A thumb presses this piece to release a power module from a live server. It sits on the end of a steel spring latch, directly over the mains plug.

Datum: the mid-plane of the latch's tongue, with distances forward from the module's front panel.

- Tongue: 16 mm wide, 0.8 thick, flat from about 10 to 26 mm, with 4 mm holes at 15 and 22 mm
- The latch turns up toward its root at 7.5 mm
- A standard plug's top lies 3.65 mm below the datum and must slide in beneath
- Some plugs are thicker and must be able to push the piece up as they enter
- Thumb force up to 25 N, downward; no sharp edges
- It must never work loose, and must not feed a flame
- 40,000 a year

A separate cap could slip off the tongue, so I mould this one over it in flame-retardant PC-ABS. The plastic flows through the two 4 mm holes and joins above and below the steel.

The tab is 20 mm long and 19 mm wide, enough for a thumb, and covers the tongue's edges by 1.5 mm. At 3.4 mm thick it has an even 1.3 mm on each face of the steel. Its underside is then 1.7 mm below the datum and clears a standard plug by about 2 mm.

The last 4 mm stand beyond the steel. There the underside rises by 1.4 mm, a ramp on which a thicker plug lifts the tab. The front corners are rounded to 2.5 mm and the edges to 0.9 mm for the thumb. The ramp is 0.5 mm higher than that rounding and would cut it away under the nose, so I cut the ramp first and round its rim to 0.9 mm with the rest.

The rear face stays flat around the tongue, where the mould closes on the steel. Its rim would be sharp too, so it is rounded to 0.5 mm, which leaves 0.8 mm of flat above and below the steel.

The part in FreeCAD (millimetres):

```python
"""Latch tab.

x runs forward from the module's front panel, y up and z across.
The datum, the mid-plane of the tongue, is at y = 64.9; the tongue's centre line is at z = 18.5.
"""

import FreeCAD as App
import Part
from FreeCAD import Vector

LEAF_T, LEAF_W, LEAF_Z = 0.8, 16, 18.5
TAB_Y = 64.9
TAB_X, TAB_W, TAB_T = (10, 30), 19, 3.4
TAB_RAMP = (4, 1.4)  # a thick plug lifts the tab by the ramp under its nose


def ramp(corner, length, height, reach):
    """A lead-in wedge for a corner, `reach` to both sides of the leaf's middle."""
    x, y = corner
    z = LEAF_Z - reach
    points = [Vector(x, y, z), Vector(x + length, y, z), Vector(x, y + height, z)]
    profile = Part.makePolygon(points + points[:1])
    return Part.Face(profile).extrude(Vector(0, 0, 2 * reach))


def make_latch_leaf():
    """The end of the leaf that sits in the tab."""
    end = TAB_X[1] - TAB_RAMP[0]
    y = TAB_Y - LEAF_T / 2
    leaf = Part.makeBox(end - TAB_X[0], LEAF_T, LEAF_W, Vector(TAB_X[0], y, LEAF_Z - LEAF_W / 2))
    for x in (15, 22):  # keys for the tab
        leaf = leaf.cut(Part.makeCylinder(2, LEAF_T, Vector(x, y, LEAF_Z), Vector(0, 1, 0)))
    return leaf


def along_y(edge):
    return abs(edge.tangentAt(edge.FirstParameter).y) > 0.999


tab = Part.makeBox(
    TAB_X[1] - TAB_X[0], TAB_T, TAB_W, Vector(TAB_X[0], TAB_Y - TAB_T / 2, LEAF_Z - TAB_W / 2)
)
tab = tab.cut(ramp((TAB_X[1], TAB_Y - TAB_T / 2), -TAB_RAMP[0], TAB_RAMP[1], TAB_W))  # first, so that its rim is rounded too

corners = [e for e in tab.Edges if along_y(e) and e.CenterOfMass.x > TAB_X[1] - 0.01]
tab = tab.makeFillet(2.5, corners)

rims = [e for e in tab.Edges if not along_y(e) and e.CenterOfMass.x > TAB_X[0] + 0.01]
tab = tab.makeFillet(0.9, rims)

rear = min(tab.Faces, key=lambda f: f.CenterOfMass.x)  # the rear rim; the face stays flat around the tongue
tab = tab.makeFillet(0.5, rear.Edges)

tab = tab.cut(make_latch_leaf())

result = tab
Part.show(result)
```
